A cart's joystick has to stand ahead of its 30 x 30 mm crossbar, level with the bar's top. Measured forward from the slot along the middle of that top face, which takes M6 slot nuts, the stick's axis lies at 113 mm, the joystick's two M5 threads at 87 and 133 mm, and its 5 mm lead leaves downward at 111 mm. The joystick's base is 76 mm wide at most and should hide what carries it. A driver may press down on the stick with 250 N, and the stick must not feel springy; 300 a year, used indoors.

This is a short cantilever, and stiffness decides it. A flat plate keeps the joystick low and is simply laser-cut; I make it 52 mm wide, which stays hidden under the base.

The stick stands 98 mm ahead of the bar's front face, so 250 N makes 24.5 N m there. In 4 mm steel the section modulus is 52 x 4² / 6 = 139 mm³, which gives 177 MPa, half the yield of S355. The stick sinks about 1.4 mm; aluminium of the same thickness would give three times that.

The plate is 167 mm long and covers the bar's full depth. Two 6.6 mm holes, 28 mm apart over the slot, keep it from turning. Two 5.5 mm holes take the joystick's screws, and a 20 mm hole passes the lead well clear of a cut edge. Zinc plating protects it.

The part in OpenSCAD (millimetres):

```openscad
// Joystick plate. Its underside lies on z = 0 and its rear end on x = 0, at the bar's rear face, 15 mm behind the slot; -x points forward.

$fn = 96;

CELL = 30;
CLEAR_5 = 5.5;  // clearance holes, ISO 273 medium
CLEAR_6 = 6.6;
MAST_X = -CELL / 2;
JOY_X = -128;
JOY_PLATE_T = 4;
JOY_PLATE_W = 52;
JOY_PLATE_X = -167;
JOY_SCREWS = [-20, 26];  // from the stick's axis
JOY_PLATE_SCREW_Y = 14;
JOY_CABLE_X = 2;  // from the stick's axis

module rounded_rectangle(size, r) {
    offset(r = r)
        square([size.x - 2 * r, size.y - 2 * r], center = true);
}

linear_extrude(height = JOY_PLATE_T)
    difference() {
        translate([JOY_PLATE_X / 2, 0])
            rounded_rectangle([-JOY_PLATE_X, JOY_PLATE_W], 4);
        for (y = [-JOY_PLATE_SCREW_Y, JOY_PLATE_SCREW_Y])
            translate([MAST_X, y])
                circle(d = CLEAR_6);
        for (x = JOY_SCREWS)
            translate([JOY_X + x, 0])
                circle(d = CLEAR_5);
        translate([JOY_X + JOY_CABLE_X, 0])
            circle(r = 10);
    }
```
